- The stem-side wall of a harvester head's saw box. It closes the front of an oil tank and shields the space above the parked saw bar.
- Datum: x from the head's centreline, y from the spine's face (stem at minus), z from the floor.
- It starts at the column, x -83, y 0, and follows the edge of a 15 mm deck (top at z 212) through x -129, y -54 to x -268, y -133.
- It ends at the box's rear wall, near x -550, y -315, and must touch a 36 mm post at x -483, y -361.
- A lid lies on top at z 323.
- Stems up to 450 mm, standing at x 0, lean on it near the column.
- 200 a year, no press dies.

Stems lean on this wall and oil stands behind it, so I want one strip without seams. It is 8 mm S355, laser-cut, bent on the brake and welded in.

Six bends of 20° to 59° lead it along the deck's edge, round the hollow in which the stem stands, and out to the post. All have the same inside radius of 12 mm, one and a half times the thickness, so a single tool does them.

The inner face follows the deck's edge, and the metal lies outside it. The strip reaches from z 175 to 323. It hangs 22 mm below the deck's underside, which leaves a ledge for a fillet weld there, while the top edge carries the lid. Past the deck it swings well clear of a 450 mm stem, and its outer face ends up against the post. The last flat runs on to within 0.8 mm of the rear wall's end, and a weld closes that gap. If it were 6 mm shorter, it would leave a slot of 7 mm, too wide to weld.

The model, in FreeCAD:

```python
"""Box front."""

import math
import FreeCAD as App
import Part
from FreeCAD import Vector

COLUMN_X = 83
WALL_T = 8
LID_Z = 323
VALANCE_Z = 175
WALL_R = 12
POD = [(-547.5, -310.8), (-487, -335), (-385, -333), (-314, -300), (-271, -227), (-268, -133), (-129, -54), (-COLUMN_X, 0)]


def polar(r, angle, about=(0, 0)):
    return (about[0] + r * math.cos(math.radians(angle)), about[1] + r * math.sin(math.radians(angle)))


def heading(a, b):
    return math.degrees(math.atan2(b[1] - a[1], b[0] - a[0]))


def rounded_edges(points):
    """Lines and arcs through corners (x, y) or (x, y, radius)."""
    at, ends = [Vector(p[0], p[1], 0) for p in points], []
    for k, p in enumerate(points):
        if len(p) < 3 or not p[2]:
            ends.append([at[k]])
            continue
        a, b = (at[k - 1] - at[k]).normalize(), (at[(k + 1) % len(at)] - at[k]).normalize()
        half = math.acos(a.dot(b)) / 2
        ends.append([at[k] + a * (p[2] / math.tan(half)), at[k] + (a + b).normalize() * (p[2] * (1 / math.sin(half) - 1)), at[k] + b * (p[2] / math.tan(half))])
    edges = []
    for k, end in enumerate(ends):
        if len(end) == 3:
            edges.append(Part.Arc(*end).toShape())
        edges.append(Part.LineSegment(end[-1], ends[(k + 1) % len(ends)][0]).toShape())
    return edges


def outline(points):
    return Part.Face(Part.Wire(rounded_edges(points)))


def beside(points, gap):
    """The open polyline that runs so far to the left of this one."""
    ways = [heading(a, b) for a, b in zip(points, points[1:])]
    turns = [(a, (b - a + 180) % 360 - 180) for a, b in zip(ways[:1] + ways, ways + ways[-1:])]
    return [polar(gap / math.cos(math.radians(turn / 2)), way + turn / 2 + 90, p) for p, (way, turn) in zip(points, turns)]


def strip(points, t, r):
    """The section of a bent strip: one face follows the points, the metal lies to their left, r is the inside radius."""
    left = [0, *((b[0] - a[0]) * (c[1] - b[1]) > (b[1] - a[1]) * (c[0] - b[0]) for a, b, c in zip(points, points[1:], points[2:])), 0]
    near = [(*p, r + t * turn) for p, turn in zip(points, left)]
    far = [(*p, r + t * (not turn)) for p, turn in zip(beside(points, t), left)]
    return outline([near[0][:2], *near[1:-1], near[-1][:2], far[-1][:2], *far[-2:0:-1], far[0][:2]])


section = strip(POD[::-1], WALL_T, WALL_R)
section.translate(Vector(0, 0, VALANCE_Z))
wall = section.extrude(Vector(0, 0, LID_Z - VALANCE_Z))

result = wall
Part.show(result)
```
